The last pinion of a servo's gearbox takes the highest tooth load in it. Datum: its axis, Z = 0 at the underside of the output wheel; sizes in mm.

- Output wheel: 32 teeth, module 0.5, 20 degrees, shift +0.04, 4 wide, 17.0 across, 11 away. Reduction about 2.9 to 1.
- Tooth force 360 N along the pitch circle in stall, a third of it at work.
- It turns on a fixed, hardened pin of 2.00. Play on the pin adds to the servo's backlash, which is to stay under 0.6 degrees in all.
- A wheel of 14.72, 2.5 thick, drives it with 1.1 N m. It is fixed to this part with its underside at Z = 4.35, clear of the output wheel.
- End faces that limit its float: another gear at Z = -0.05 and a bush at Z = 7.05.
- Greased and closed in. 50,000 a year.

A force of 360 N on teeth of module 0.5 calls for hardened steel, so it is 16MnCr5, turned, reamed, hobbed and case hardened. Keeping the driving wheel a separate piece lets the hob run right through.

Eleven teeth are shifted outward by half the module. The root circle is then 4.75, and 1.37 of rim remains round the bore. The bore is 2.01, only 0.01 over the pin, to limit backlash. Pressing the wheel onto the stub can close it by about 0.01, which is all of that play, so the bore is lapped to 2.01 after the press.

The teeth are 4.35 long at full height. Above that they are turned down to 5.7, which makes a splined stub for the wheel, and the step is the wheel's stop. The stub's tips centre the wheel and its flanks take the 1.1 N m. It stands 0.15 out of the wheel, so the pinion's own ends, and not the wheel, run against the neighbours.

Over all it is 7.0 long, which leaves 0.05 at each end.

The model, in CadQuery:

```python
"""Third pinion, drawn upside down: z = 0 is the step, at the brief's Z = 4.35, and the stub points to -z."""

import math
import cadquery as cq

LEAD_IN = 0.3  # chamfer on whatever enters a fit


class Gear:
    def __init__(self, teeth, module, shift, addendum=1.0, thinning=0.02, pressure_angle=20):
        self.teeth = teeth
        self.module = module
        self.shift = shift
        self.addendum = addendum
        self.thinning = thinning  # off each tooth, for backlash
        self.pressure_angle = pressure_angle

    @property
    def pitch_d(self):
        return self.module * self.teeth

    @property
    def root_d(self):
        return self.module * (self.teeth - 2.5 + 2 * self.shift)

    @property
    def tip_d(self):
        return round(self.module * (self.teeth + 2 * self.addendum + 2 * self.shift), 2)


PINION_3 = Gear(11, 0.5, 0.5, 0.95, 0.01)
END_FLOAT, WHEEL_GAP = 0.05, 0.4  # at each pinion's end, and between the wheels
WHEEL_1_W, WHEEL_2_W, WHEEL_3_W, OUTPUT_W = 1.2, 1.4, 2.5, 4
STUB_PROUD = 0.15
STUB_3_D = 5.7
EDGE = 0.1  # broken edges of small turned pieces
PIN_D = 2
CLOSE_BORE = PIN_D + 0.01
BUSH_L = 1.9
DECK_BUSH_Z = -2.7
WHEEL_1_Z = DECK_BUSH_Z + BUSH_L + END_FLOAT + STUB_PROUD
WHEEL_2_Z = WHEEL_1_Z + WHEEL_1_W + WHEEL_GAP
OUTPUT_Z = WHEEL_2_Z + WHEEL_2_W + WHEEL_GAP
WHEEL_3_Z = OUTPUT_Z + OUTPUT_W + WHEEL_GAP - END_FLOAT
PINION_3_W = WHEEL_3_Z - OUTPUT_Z


def turned(*points):
    """A solid turned about Z from (diameter, z) points."""
    section = cq.Workplane("XZ").polyline([(d / 2, z) for d, z in points]).close()
    return section.revolve(360, (0, 0, 0), (0, 1, 0))


def tooth_gaps(gear, length):
    """All gaps of an involute spur gear that has a tooth on +X, cut to length each way from z = 0."""
    angle = math.radians(gear.pressure_angle)
    base_r, root_r, out_r = gear.pitch_d / 2 * math.cos(angle), gear.root_d / 2, gear.tip_d / 2 + 0.1 * gear.module
    half_tooth = (math.pi / 2 + 2 * gear.shift * math.tan(angle) - gear.thinning / gear.module) / gear.teeth

    def flank_point(r):
        roll = math.acos(min(base_r / r, 1))
        half_gap = math.pi / gear.teeth - half_tooth - (math.tan(angle) - angle) + (math.tan(roll) - roll)
        return r * math.cos(half_gap), r * math.sin(half_gap)

    # straight from the root to the base circle, involute from there
    flank = [flank_point(root_r)]
    flank += [flank_point(base_r + (out_r - base_r) * (k / 4) ** 1.5) for k in range(5)]
    other = [(x, -y) for x, y in flank]
    gap = (
        cq.Workplane("XY")
        .moveTo(*flank[0])
        .lineTo(*flank[1])
        .spline(flank[2:], includeCurrent=True)
        .threePointArc((out_r, 0), other[-1])
        .spline(other[-2:0:-1], includeCurrent=True)
        .lineTo(*other[0])
        .threePointArc((root_r, 0), flank[0])
        .close()
        .extrude(length, both=True)
        .val()
    )
    return (
        cq.Workplane("XY")
        .polarArray(0, 180 / gear.teeth, 360, gear.teeth)
        .eachpoint(lambda loc: gap.moved(loc))
    )


def pinion_outline(gear, width, stub_d, seat):
    """(diameter, z) of a pinion's blank, from the end of its stub; the wheel's face meets the step at z = 0."""
    end = -seat - STUB_PROUD
    return [(stub_d - 2 * EDGE, end), (stub_d, end + LEAD_IN), (stub_d, 0), (gear.tip_d, 0), (gear.tip_d, width - EDGE), (gear.tip_d - 2 * EDGE, width)]


gear = PINION_3
width = PINION_3_W
stub_d = STUB_3_D
seat = WHEEL_3_W
bore = CLOSE_BORE

outline = pinion_outline(gear, width, stub_d, seat)
end, mouth = outline[0][1], bore + 2 * EDGE
blank = turned((bore, end + EDGE), (mouth, end), *outline, (mouth, width), (bore, width - EDGE))

result = blank.cut(tooth_gaps(gear, width + seat))
```
